The ceiling of a generator room is lined with sound-absorbing wool between its roof bows. This panel closes one bay from below, carries the bay's 10.2 kg of wool and lets sound reach it. Each housing has eleven such bays, so 440 panels a year.

The bows are 50 mm wide at a pitch of 540 mm. Their undersides have M5 threads 15 mm either side of the bow's middle, at 1,100 mm left and right of the room's centre line. Along the middle of two bows, 12 mm thick lugs for the silencer hang down between neighbouring panels; screws for cable trays enter some bows there too. Across the room, the side rails are 2,800 mm apart.

Panels are carried in through a door opening of 930 × 1,995 mm and screwed up overhead.

Light weight and easy fitting overhead matter most, besides letting sound through. The panel is laser-cut from 0.8 mm perforated galvanised sheet, 33% open, and weighs about 6 kg. With the wool, each of its ten screws carries (6 + 10.2) × 9.81 / 10 = 16 N of weight. How far the sheet sags between them is to be tested. Five screws stand along each long edge, 550 mm apart. Four in all would be too few: lengthwise, the weight of 159 N would bend the sheet with 0.057 × (2,200² / 8 − 290² / 2) = 32,000 N·mm, and even unperforated its section of 526 × 0.8² / 6 = 56 mm³ would bear 570 MPa, far beyond its yield. Its long edges would hang away from the bows. With ten, the most is 0.057 × 290² / 2 = 2,400 N·mm, at the outer screws. That is 43 MPa unperforated, and 107 MPa where a row of 3 mm holes, 5 mm apart, leaves two fifths of the metal; such sheet yields at about 140 MPa or more. Close to the screws it bears more than this average, so the test must also show that it doesn't stay bent there.

The bows have threads for the outer screws only. Their designer is asked for six more M5 threads in each bow, on the room's centre line and 550 mm left and right of it, again 15 mm either side of the bow's middle. Where cable trunking or a conduit's saddle is screwed on over such a place, that holds the edges instead.

It measures 526 × 2,780 mm. That laps each bow by 18 mm and leaves 14 mm between panels, so the 12 mm silencer lugs and the cable trays' screws reach the bows without cut-outs. It is 10 mm clear of each side rail and narrow enough for the door.

All its holes are round ones of 8 mm, under washers 15 mm wide. The bows are welded in one by one and can easily stand 2 mm off their pitch, but M5 screws in openings 5.5 mm wide would allow only 0.5 mm across the bows, even if these were slots along them. The 8 mm holes allow 3 mm both along and across.

The model, in CadQuery:

```python
"""Ceiling panel."""

import cadquery as cq

SIDES = (-1, 1)

BOW_PITCH = 540
LINING_T = 0.8
CEILING_W, CEILING_GAP, CEILING_SCREWS = 2780, 14, (BOW_PITCH - 30, 550)
CEILING_HOLE = 8  # for M5 under washers 15 wide, as the bows may stand off their pitch


def ceiling_screws():
    """Five along each long edge."""
    return [(side * CEILING_SCREWS[0] / 2, k * CEILING_SCREWS[1]) for side in SIDES for k in range(-2, 3)]


def make_ceiling_panel():
    return (
        cq.Workplane("XY", origin=(0, 0, -LINING_T))
        .box(BOW_PITCH - CEILING_GAP, CEILING_W, LINING_T, centered=(True, True, False))  # the stock's perforation is left out
        .faces(">Z")
        .workplane(origin=(0, 0, 0))
        .pushPoints(ceiling_screws())
        .hole(CEILING_HOLE)
    )


result = make_ceiling_panel()
```
